A servo's flat lead has to leave its case without letting water in or being torn off its solder joints. The lead has three round cores, 1.2 mm across at 1.2 mm pitch. Take its middle, where it crosses the outer face of the case, as the datum. The end wall is 1.15 mm thick there and has a notch 5.4 mm wide, with rounded lower corners, from 1.4 mm below the datum to a seam 1.2 mm above it. A flat face with a rubber cord then closes the notch from above and is screwed down. Inside, a circuit board begins 2.9 mm from the outer face. The car works outdoors from -10 to 50 °C, near grease, and people pull on the lead in every direction. We build 30,000 a year.

Sealing and grip both come from making the rubber too big for its place. I use nitrile, which stands grease. Plain nitrile cracks outdoors where it is held stretched, as it is round the cores, so the compound has to be a nitrile and PVC blend, which stands ozone as well.

The neck is 5.7 mm wide in a 5.4 mm notch and 2.9 mm high where 2.6 is free, so closing the case squeezes it by 0.3 mm each way. Its top is cut flat to bear on the face and cord above. A flange on each side of the wall, 7 mm wide, stops the boot from pulling through. The inner one is 0.8 mm thick and ends 2.0 mm in, clear of the board.

Each core gets its own 1.05 mm bore, tight on 1.2 mm, with a thin slot joining the three. Outside, the nose tapers from the flange to 5.4 by 2.9 mm at its end, 5.1 mm out, so the lead bends gradually instead of at the wall.

It is compression moulded, parted on the plane of the lead, over a blade that forms the bore.

The model, in FreeCAD:

```python
"""Cable boot. Its origin is where the lead passes the case's end face."""

import math

import FreeCAD as App
import Part
from FreeCAD import Vector

LOW_SEAM = 6.6
SEAM_BREAK = 0.1
EDGE_R = 0.4
SHELL = 1.15
LEAD_WIRE_D = 1.2
LEAD_Z = 5.4
BOOT_FLANGE, BOOT_ROOT, BOOT_NOSE, BOOT_R = (7.0, 4.0), (6.5, 3.5), (5.4, 2.9), 0.9  # width, height
BOOT_FLANGE_T, BOOT_L = 1.4, 5.1
BOOT_NECK, BOOT_BACK_T, BOOT_SQUEEZE = (5.4, 2.8), 0.8, 0.3
BOOT_BORE = 1.05  # round each core of the lead, which it grips and seals


def rounded_rectangle(x, width, height, z=0):
    """Wire across the lead at x, centred on height z."""
    w, h = width / 2 - BOOT_R, height / 2 - BOOT_R
    corners = []
    for cy, cz, start in ((w, h, 0), (-w, h, 90), (-w, -h, 180), (w, -h, 270)):
        angles = [math.radians(start + a) for a in (0, 45, 90)]
        corners.append([Vector(x, cy + BOOT_R * math.cos(a), z + cz + BOOT_R * math.sin(a)) for a in angles])
    edges = []
    for i, corner in enumerate(corners):
        edges.append(Part.Arc(*corner).toShape())
        edges.append(Part.LineSegment(corner[2], corners(i) if callable(corners) else corners[(i + 1) % 4][0]).toShape())
    return Part.Wire(edges)


def boot_bore_outline(x):
    r, h, d = BOOT_BORE / 2, BOOT_BORE / 4, LEAD_WIRE_D
    c = math.sqrt(r**2 - h**2)

    def line(*points):
        return Part.LineSegment(*[Vector(x, y, z) for y, z in points]).toShape()

    def arc(*points):
        return Part.Arc(*[Vector(x, y, z) for y, z in points]).toShape()

    return Part.Wire([
        line((c - d, h), (-c, h)),
        arc((-c, h), (0, r), (c, h)),
        line((c, h), (d - c, h)),
        arc((d - c, h), (d + r, 0), (d - c, -h)),
        line((d - c, -h), (c, -h)),
        arc((c, -h), (0, -r), (-c, -h)),
        line((-c, -h), (c - d, -h)),
        arc((c - d, -h), (-d - r, 0), (c - d, h)),
    ])


neck_l, neck_w = SHELL + SEAM_BREAK / 2, BOOT_NECK[0] + BOOT_SQUEEZE

boot = Part.makeLoft(
    [rounded_rectangle(-BOOT_FLANGE_T, *BOOT_ROOT), rounded_rectangle(-BOOT_L, *BOOT_NOSE)], True, True
)
boot = boot.makeFillet(EDGE_R, [e for e in boot.Edges if e.CenterOfMass.x < -BOOT_L + 0.01])

flange = Part.Face(rounded_rectangle(0, *BOOT_FLANGE)).extrude(Vector(-BOOT_FLANGE_T, 0, 0))
flange = flange.makeFillet(0.2, [e for e in flange.Edges if e.BoundBox.XLength < 0.01])

# Neck and inner flange: oversize so that the notch squeezes it, and flat on top, where it bears on the face and cord that close the notch
neck_z = -(BOOT_NECK[1] + BOOT_SQUEEZE) / 2 + BOOT_NECK[1]
neck = Part.Face(rounded_rectangle(0, neck_w, 2 * BOOT_NECK[1], neck_z)).extrude(Vector(neck_l, 0, 0))
back = Part.Face(rounded_rectangle(neck_l, *BOOT_FLANGE)).extrude(Vector(BOOT_BACK_T, 0, 0))
top = LOW_SEAM + BOOT_SQUEEZE / 2 - LEAD_Z
neck = neck.fuse(back).cut(Part.makeBox(10, 10, 10, Vector(-1, -5, top)))

bore = Part.Face(boot_bore_outline(-BOOT_L)).extrude(Vector(2 * BOOT_L, 0, 0))

result = boot.multiFuse([flange, neck]).cut(bore).removeSplitter()
Part.show(result)
```
